I need the piece that keeps a crossed-roller bearing on its hub inside a robot's torso joint. The bearing is 80 x 96 x 8 mm, and a shoulder against its inner ring should be 84 mm across. Take its lower face as zero, with up toward the hub. The hub fills the bearing's bore from 1.6 mm up. It has a 65 mm bore and twelve M3 threads, 6 mm deep, on a 74 mm circle, open downward. Your part must press the inner ring up against the hub's shoulder and turn with it.

Room is tight. Screw heads that stand still reach to 3 mm below zero, right under the threads, and a thin gear cup 62.8 mm across has to pass through the middle. The joint sees up to 300 N m of tilting moment. It runs in grease. We need 25 a year.

The ring has to pull on the bearing before it meets the hub. A lip 84 mm across and 2 mm thick bears on the inner ring, and a 1.5 mm pilot, 79.94 mm across, centres it in the bearing's bore. The pilot ends 0.1 mm short of the hub, so the lip takes hold of the bearing first. But the screws pull 3.5 mm inside the place where the lip bears, and tip the ring until its inner edge meets the hub, at some 350 N a screw. Of any further force the bearing gets 4.2 / 7.7, or 55%, and the hub the rest.

The lip leaves 1 mm over the fixed screw heads, which rules out heads that stand proud. The twelve M3 screws are countersunk, 0.3 mm under the face. At 300 N m the bearing pushes on the lip with up to 4 x 300 / (12 x 0.081) = 1,235 N a screw. The ring levers on its inner edge, so the most loaded screw sees 1,235 x 7.7 / 4.2 = 2,260 N, or about 450 MPa. They must be high-strength screws, of class 10.9, each tightened to 2,500 N.

I make it of 42CrMo4, because a 2 mm lip in aluminium would bend three times as far. It is turned from tube and countersunk in a jig. The 65 mm bore follows the hub's and lets the cup through with 1.1 mm all round.

The model, in FreeCAD:

```python
"""Inner clamp. The bearing's lower face lies at z = 20.5, and z points up toward the hub."""

import FreeCAD as App
import Part
from FreeCAD import Vector

ROLLER_BORE = 80
ROLLER_SHOULDERS = (84, 91)
ROLLER_Z = 20.5
CLAMP_PILOT = 1.5
INNER_CLAMP_CIRCLE = 37
INNER_CLAMP_LIP = 2
CLAMP_BOLTS = 12
BEARING_HUB_BORE = 65
METRIC = {2.5: (0.45, 2.9, 4.5, 5, 2), 3: (0.5, 3.4, 5.5, 6.2, 2.5), 4: (0.7, 4.5, 7, 8, 3), 5: (0.8, 5.5, 8.5, 9.5, 4), 6: (1, 6.6, 10, 11, 5)}


def countersunk(places, m, depth):
    """Countersunk holes; the heads lie 0.3 under the surface."""
    r, sink = METRIC[m][1] / 2, round(2.24 * m + 0.6, 2)
    tool = turn([(0, 0.15), (sink / 2 + 0.15, 0.15), (r, r - sink / 2), (r, -depth), (0, -depth)])
    return [tool.transformed(place.toMatrix()) for place in places]


def spin(angle):
    return App.Placement(Vector(), App.Rotation(Vector(0, 0, 1), angle))


FLIP = App.Rotation(Vector(1, 0, 0), 180)


def circle_of(r, count, z=0, start=0, below=False):
    """Places on a bolt circle, looking up or down."""
    return [spin(start + 360 * k / count) * App.Placement(Vector(r, 0, z), FLIP if below else App.Rotation()) for k in range(count)]


def chamfered(profile):
    """The points of a profile of (r, z) and (r, z, chamfer)."""
    out = []
    for before, p, after in zip([profile[-1], *profile], profile, [*profile[1:], profile[0]]):
        ways = [Vector(q[0] - p[0], q[1] - p[1], 0).normalize() * p[2] for q in (before, after)] if len(p) > 2 else [Vector()]
        out += [(round(p[0] + w.x, 4), round(p[1] + w.y, 4)) for w in ways]
    return out


def half_section(profile):
    points = [Vector(r, 0, z) for r, z in chamfered(profile)]
    return Part.Face(Part.makePolygon(points + points[:1]))


def turn(profile):
    """Revolves a profile about z."""
    return half_section(profile).revolve(Vector(0, 0, 0), Vector(0, 0, 1), 360)


SEAL_LAND_R = ROLLER_SHOULDERS[0] / 2
INNER_CLAMP_Z = ROLLER_Z - INNER_CLAMP_LIP
INNER_CLAMP_SCREWS = circle_of(INNER_CLAMP_CIRCLE, CLAMP_BOLTS, INNER_CLAMP_Z, 180 / CLAMP_BOLTS, True)
INNER_CLAMP = [(BEARING_HUB_BORE / 2, INNER_CLAMP_Z), (SEAL_LAND_R, INNER_CLAMP_Z, 0.3), (SEAL_LAND_R, ROLLER_Z), (ROLLER_BORE / 2 - 0.03, ROLLER_Z),
               (ROLLER_BORE / 2 - 0.03, ROLLER_Z + CLAMP_PILOT, 0.3), (BEARING_HUB_BORE / 2, ROLLER_Z + CLAMP_PILOT, 0.3)]
INNER_CLAMP_HOLES = countersunk(INNER_CLAMP_SCREWS, 3, INNER_CLAMP_LIP + CLAMP_PILOT)

clamp = turn(INNER_CLAMP).cut(INNER_CLAMP_HOLES)

result = clamp
Part.show(result)
```
